- Covers a valve box on a hand-guided tool, against splashes and glass dust.
- The box is folded sheet, 170 × 100 mm outside, open at the top. Datum: the centre of that opening, x along the box.
- Two strips inside, flush with the rim, have M4 threads at x = ±55 and y = ±41.5.
- The box's end at x = +85 faces the tool's column; the other end is free. A disc on the column hangs 6 mm above the rim, and reaches up to 25 mm in over the box from the column's end.
- An 8 mm air hose enters from above at x = 42, y = −20, within 2 mm of its port's axis. It needs a snap-in rubber bushing, made for a 20 mm hole in 1.5 mm sheet; the one chosen has a 15 mm bore.
- It comes off whenever the tool is unplugged from the arm.
- No load but a hand's; 200 a year.

A flat cover is enough, as the box's strips already lie level with its rim and hold the screws. The lid needs no folds and is laser-cut from 1.5 mm DC01 sheet, which is also the thickness that the rubber bushing snaps into. It is painted against rust.

It measures 176 × 100 mm. At the column's end it stops flush with the box. At the free end it stands 6 mm over, an edge to lift it by when the screws are out, and to draw it from under the column's disc. The corners are rounded to 2 mm.

Four 4.5 mm holes match the M4 threads and leave 0.5 mm of play, which takes up what the folded box strays. The 20 mm hole sits over the air port, so the hose drops almost straight in. The bushing keeps it off the cut edge. But the 15 mm bore of the one chosen leaves a ring 3.5 mm wide open round the 8 mm hose, and splashes and glass dust fall through it into the box. So the designer who chose it is asked to replace it with one for the same 20 mm hole and 1.5 mm sheet that has a closed membrane, pierced to fit tightly round the 8 mm hose. The lid's hole suits that bushing as it is.

The model, in build123d:

```python
"""Valve lid."""

from build123d import *

T2 = 1.52
CLEAR = {4: 4.5, 5: 5.5, 6: 6.6, 8: 9, 10: 11, 12: 13.5, 16: 17.5, 20: 22}
VALVE_BOX = (170, 100, 88)
VALVE_LINE_X = 42
LINE_SIDE, LID_LIP = 20, 6  # where the tool's air line enters the valve box's lid, and how far the lid stands over
STRIP_W = 14
VALVE_STRIP = (150, 110)
GROMMET_HOLE = 20


def corners(x_pitch, y_pitch):
    return [(sx * x_pitch / 2, sy * y_pitch / 2) for sx in (-1, 1) for sy in (-1, 1)]


VALVE_LID_HOLES = corners(VALVE_STRIP[1], VALVE_BOX[1] - 2 * T2 - STRIP_W)

with BuildPart() as lid:
    with BuildSketch():
        with Locations((-LID_LIP / 2, 0)):
            RectangleRounded(VALVE_BOX[0] + LID_LIP, VALVE_BOX[1], 2)
        with Locations(*VALVE_LID_HOLES):
            Circle(CLEAR[4] / 2, mode=Mode.SUBTRACT)
        with Locations((VALVE_LINE_X, -LINE_SIDE)):
            Circle(GROMMET_HOLE / 2, mode=Mode.SUBTRACT)
    extrude(amount=T2)

result = lid.part
```
